This is the structural back of a cabinet's left door, which weighs about 25 kg complete. Positions are from the leaf's middle; depths are behind its front face.

- Nine hollow front panels, 468 x 168 mm at 169 mm pitch, each have M4 studs at x = ±170, 75 mm above and below their middle.
- The lowest two admit cooling air. The fourth, fifth and seventh from below hold sockets or a display with leads. The sixth has lamps and a stop button from x = -167 to 37.
- Four lift-off hinges, y = -692, -360, 88 and 538: axis at x = -231, depth 9. Barrels are 60 mm long, and the door lifts 22 mm.
- Three latch cams grip the right edge at y = -630, -21 and 588, depth 6.
- The frame's face is at depth 16. A seal fills 14 mm behind the leaf. The door opens 90°.
- On the back: a circuit board on six M3 posts, a magnet, an earth stud, cable clips, a wiring duct on two M5 screws, and over each air opening a filter retainer on one M5 screw.
- A stay stops the door at 90°. It pulls on a rib that is welded across the back at y = -345.
- 200 a year.

Nine panels hang on one sheet, and hinges and latches hold it only at its edges, so it must stay flat. I make it a pan of 2 mm DC01, 468 x 1,520 mm, with all four edges folded back to a depth of 12 mm. Laser and press brake suit 200 a year and the many cut-outs. It is powder coated after the hinges are welded on.

The lip's corner is 3 mm out from the hinge axis and 3 mm behind it. As the door swings, it passes the frame by 7 - √(3² + 3²) = 2.8 mm. At each hinge the lip is cut away over 89 mm, which leaves room to lift the door off. A 26 mm tongue stays flat there for the weld. At the latches the edge is cut open to a depth of 6 mm, and the cams bear on the 6 mm of lip behind the cut.

Air enters two openings of 390 x 102 mm. Three slots of 380 x 26 mm pass the leads, wherever along the panel their sockets are. A 238 x 70 mm opening clears lamps and stop button.

The part in CadQuery (millimetres):

```python
"""Left door leaf."""

import cadquery as cq

CLEAR = {3: 3.4, 4: 4.5, 5: 5.5, 6: 6.6, 8: 9, 10: 11, 12: 13.5, 16: 17.5}
WELD_NUT_HOLE = 7  # for the collar of a weld nut DIN 929 M5
EDGE_BREAK = 0.3  # brushed onto the cut edges that a hand meets, on pieces too large to tumble


def grid(xs, ys):
    return [(x, y) for x in xs for y in ys]


def pair(apart, middle=0):
    return (middle - apart / 2, middle + apart / 2)


def row(count, pitch, middle=0):
    return [middle + (k - (count - 1) / 2) * pitch for k in range(count)]


def shifted(points, *origins):
    return [(x + u, y + v) for x, y in origins for u, v in points]


TUBE = 60
SLAT_W, SLAT_H, SLAT_PITCH, SLAT_ROWS, DOOR_GAP = 468, 168, 169, 9, 16
SLAT_YS = row(SLAT_ROWS, SLAT_PITCH)
STUD_XS, STUD_YS = pair(340), pair(SLAT_H - 18)
VENT_ROWS, SIGNAL_ROW, LINK_ROW, SWITCH_ROW, DISPLAY_ROW = (0, 1), 3, 4, 5, 6
DOOR_X, DOOR_Y, DOOR_Z = (SLAT_W + DOOR_GAP) / 2, -16, 1002
LEAF_H = (SLAT_ROWS - 1) * SLAT_PITCH + SLAT_H
LEAF_T, LEAF_LIP, LIP_NOTCH, OPENING_R = 2, 12, 10, 8
INTAKE_W, INTAKE_YS = 390, (-50, 52)
RETAINER_SCREW_Y = 61
HINGE_L = 30
HINGE_LIFT = 22
HINGE_END = 4  # the barrel's rounded end
HINGE_NOTCH = (-HINGE_L - HINGE_LIFT - 6, HINGE_L + 1)
HINGE_ZS = (310, 642, 1090, 1540)  # the second stands level with the stay and takes its pull
LATCH_ZS = row(3, 609, 981)
CAM_L = 30
CAM_GRIP = 10
STRAP_X = 320
STRAP_Z = 615
INTERLOCK_Z = 1670
INTERLOCK_HOLES = grid([0], pair(22))
INTERLOCK_PAD_W = 30
MAGNET_X = (TUBE + INTERLOCK_PAD_W) / 2
LEAD_SLOT = (380, 26)
LEAD_SLOT_Y = -45
LEAD_SLOT_YS = [SLAT_YS[k] + LEAD_SLOT_Y for k in (SIGNAL_ROW, LINK_ROW, DISPLAY_ROW)]
DOOR_CABLE, DOOR_CABLE_AT, STOP_CABLE_AT = 5, (-150, 58), (-186, 105)  # where they turn up beside the hinge
STOP_CLIP_X, STOP_CLIP_Y = -40, 127
LAMP_XS = row(3, 50, -106)
STOP_X = 22
SWITCH_OPENING = ((LAMP_XS[0] - 25, STOP_X + 35), 70)  # in the leaf
CLIP_LEG = 9
DOOR_TRUNK_SCREWS = pair(240)  # slotted wiring duct
DOOR_TRUNK_AT = (6, -130)
BOARD_EDGE = 5
INTERFACE_BOARD_W = 240
INTERFACE_BOARD_AT = (10, 25)
INTERFACE_POSTS = grid(row(3, INTERFACE_BOARD_W / 2 - BOARD_EDGE), pair(80))


def channel(plane, across, length):
    """A panel with its face on z = 0 and both edges folded back to the lip's depth."""
    a, t, bend = across / 2, LEAF_T, 2 * LEAF_T
    return (
        cq.Workplane(plane)
        .workplane(offset=-length / 2)
        .moveTo(a, -LEAF_LIP)
        .lineTo(a, -bend)
        .tangentArcPoint((a - bend, 0), relative=False)
        .lineTo(-a + bend, 0)
        .tangentArcPoint((-a, -bend), relative=False)
        .lineTo(-a, -LEAF_LIP)
        .lineTo(-a + t, -LEAF_LIP)
        .lineTo(-a + t, -bend)
        .tangentArcPoint((-a + bend, -t), relative=False)
        .lineTo(a - bend, -t)
        .tangentArcPoint((a - t, -bend), relative=False)
        .lineTo(a - t, -LEAF_LIP)
        .close()
        .extrude(length)
    )


def blocks(w, h, depth, at):
    """Blocks that reach from the leaf's face to the given depth."""
    return cq.Workplane("XY").pushPoints(at).rect(w, h).extrude(-depth)


def openings(w, h, at):
    return blocks(w, h, LEAF_T, at).edges("|Z").fillet(OPENING_R)


def clip_reach(d):
    """From a P-clip's screw to the axis of its cable."""
    return d / 2 + CLIP_LEG


def weld_nuts():
    """On the left leaf's face, for its clips and its wiring duct."""
    reach = clip_reach(DOOR_CABLE)
    clips = [
        (DOOR_CABLE_AT[0] + reach, DOOR_CABLE_AT[1]),
        (STOP_CABLE_AT[0] + reach, STOP_CLIP_Y),
        (STOP_CLIP_X, STOP_CABLE_AT[1] + reach),
    ]
    return clips + shifted(grid(DOOR_TRUNK_SCREWS, [0]), DOOR_TRUNK_AT)


# A pan, hinged on the left, with an opening behind each slat that needs one
edge = SLAT_W / 2
flat = 4 * LEAF_T + 1
leaf = channel("YZ", LEAF_H, SLAT_W - flat).union(channel("XZ", SLAT_W, LEAF_H - flat))

hinges, latches = ([z - DOOR_Z for z in zs] for zs in (HINGE_ZS, LATCH_ZS))
notch_h, notch_y = HINGE_NOTCH[1] - HINGE_NOTCH[0], sum(HINGE_NOTCH) / 2
leaf = leaf.cut(blocks(LIP_NOTCH, notch_h, LEAF_LIP, [(-edge, y + notch_y) for y in hinges]))

# a tongue stays flat for each hinge
tongue_w, tongue_h = LIP_NOTCH / 2, HINGE_L - HINGE_END
leaf = leaf.union(blocks(tongue_w, tongue_h, LEAF_T, [(-edge + tongue_w / 2, y + tongue_h / 2) for y in hinges]))

# the cam bears on what is left of the lip
leaf = leaf.cut(blocks(CAM_L + 2 - DOOR_GAP, CAM_L + 2, -(DOOR_Y + CAM_GRIP), grid([edge], latches)))

# the lips' long edges and ends, then the ends of the tongues
leaf = leaf.edges().filter(
    lambda e: e.Center().z < -3 * LEAF_T + 0.01 and e.Length() > LEAF_T + 0.01
).chamfer(EDGE_BREAK)
leaf = leaf.edges().filter(
    lambda e: abs(e.Center().x + edge) < 0.001 and e.Center().z > -LEAF_T - 0.01
).chamfer(EDGE_BREAK)

intake_h, intake_y = INTAKE_YS[1] - INTAKE_YS[0], sum(INTAKE_YS) / 2
(switch_x0, switch_x1), switch_h = SWITCH_OPENING
leaf = (
    leaf.cut(openings(INTAKE_W, intake_h, [(0, SLAT_YS[k] + intake_y) for k in VENT_ROWS]))
    .cut(openings(switch_x1 - switch_x0, switch_h, [((switch_x0 + switch_x1) / 2, SLAT_YS[SWITCH_ROW])]))
    .cut(openings(*LEAD_SLOT, grid([0], LEAD_SLOT_YS)))
)

leaf = (
    leaf.faces(">Z")
    .workplane(origin=(0, 0, 0))
    .pushPoints(shifted(grid(STUD_XS, STUD_YS), *grid([0], SLAT_YS)))
    .hole(CLEAR[4])
    .pushPoints([(0, SLAT_YS[k] + RETAINER_SCREW_Y) for k in VENT_ROWS] + weld_nuts())
    .hole(WELD_NUT_HOLE)
    .pushPoints(shifted(INTERLOCK_HOLES, (DOOR_X - MAGNET_X, INTERLOCK_Z - DOOR_Z)))
    .hole(4)
    .pushPoints([(DOOR_X - STRAP_X, STRAP_Z - DOOR_Z)])
    .hole(6)
    .pushPoints(shifted(INTERFACE_POSTS, INTERFACE_BOARD_AT))
    .hole(3)
)

result = leaf
```
